For transport, a robot's camera mast has to lift out of its foot and go back facing the same way; this is that foot, 20 a year, outdoors and under the sea. It stands on a 6 mm plate with a central 8 mm drain hole and four 6.6 mm holes on a circle of 34. The mast is a 20 mm tube with a 6.5 mm cross hole 51 mm above its lower end and, on the same side, a slot 3.2 wide and 20 high that opens at the end, where it flares to 7.2. A beacon's collar, 32 mm in bore and 30 high, sits 55 mm above the plate, and one 6 mm pin passes through collar, foot and mast 66 mm above the plate, with the plate's four holes at 45° to its line. Someone may pull the mast sideways with 100 N, 275 mm above the plate.

Everything is round about one axis, so the foot is turned from 6061-T6 bar and hard anodised.

The body is 48 mm in diameter and 55 high, where a shoulder carries the beacon's collar. Above it a 31.9 mm neck fills the collar's bore. The mast's bore is 20.2 mm and 70 deep, so its floor lies 15 mm above the plate and brings the cross holes into line. An 8 mm hole through the floor drains it.

Four M6 threads enter from below. A pull of 100 N at 275 mm loads the far pair with about 344 N each, which is little for M6.

A loose tube could turn, and the pin would miss its hole. So two M3 threads, 19.5 and 30.5 mm up, take screws whose tips stand in the mast's slot. They guide it round as it drops in.

CAD program (OpenSCAD, mm):

```openscad
// Mast socket.

$fn = 96;

LEAD_IN = 0.5;
MAST_D = 20;
SOCKET_D = 48;
SOCKET_H = 55;
SOCKET_NECK_D = 32;
SOCKET_DEPTH = 70;
SOCKET_PCD = 34;
DRAIN_D = 8;
MAST_COLLAR_H = 30;
MAST_PIN_Z = 11;
MAST_KEYS = [4.5, 15.5];
MAST_PIN_HOLE = 6.5;
M6_PITCH = 1;
M6_TAP_DRILL = 5;

top = SOCKET_H + MAST_COLLAR_H;
neck = SOCKET_NECK_D - 0.1;
bore = MAST_D + 0.2;
floor_z = top - SOCKET_DEPTH;
eps = 0.01;

// A round bar from z = 0, with a lead-in chamfer at its top.
module barrel(diameter, height) {
    rotate_extrude()
        polygon([
            [0, 0],
            [diameter / 2, 0],
            [diameter / 2, height - LEAD_IN],
            [diameter / 2 - LEAD_IN, height],
            [0, height]
        ]);
}

// A hole that goes up from z = 0.
module drilled(diameter, depth) {
    translate([0, 0, -eps])
        cylinder(d = diameter, h = depth + eps);
}

// A blind thread, with its tap drill two pitches deeper.
module tapped(size, pitch, tap_drill, depth) {
    drilled(size, depth);
    drilled(tap_drill, depth + 2 * pitch);
}

module mast_bore() {
    translate([0, 0, floor_z])
        cylinder(d = bore, h = SOCKET_DEPTH + eps);
    translate([0, 0, top - LEAD_IN])
        cylinder(r1 = bore / 2, r2 = bore / 2 + LEAD_IN + eps, h = LEAD_IN + eps);
}

difference() {
    union() {
        barrel(SOCKET_D, SOCKET_H);
        barrel(neck, top);
    }

    mast_bore();
    drilled(DRAIN_D, floor_z + 1);

    for (a = [45 : 90 : 315])
        rotate([0, 0, a])
            translate([SOCKET_PCD / 2, 0, 0])
                tapped(6, M6_PITCH, M6_TAP_DRILL, 12);

    translate([0, 0, SOCKET_H + MAST_PIN_Z])
        rotate([0, 90, 0])
            cylinder(d = MAST_PIN_HOLE, h = SOCKET_D, center = true);

    for (z = MAST_KEYS)
        translate([SOCKET_D / 2, 0, floor_z + z])
            rotate([0, -90, 0])
                drilled(3, SOCKET_D / 2);  // M3
}
```
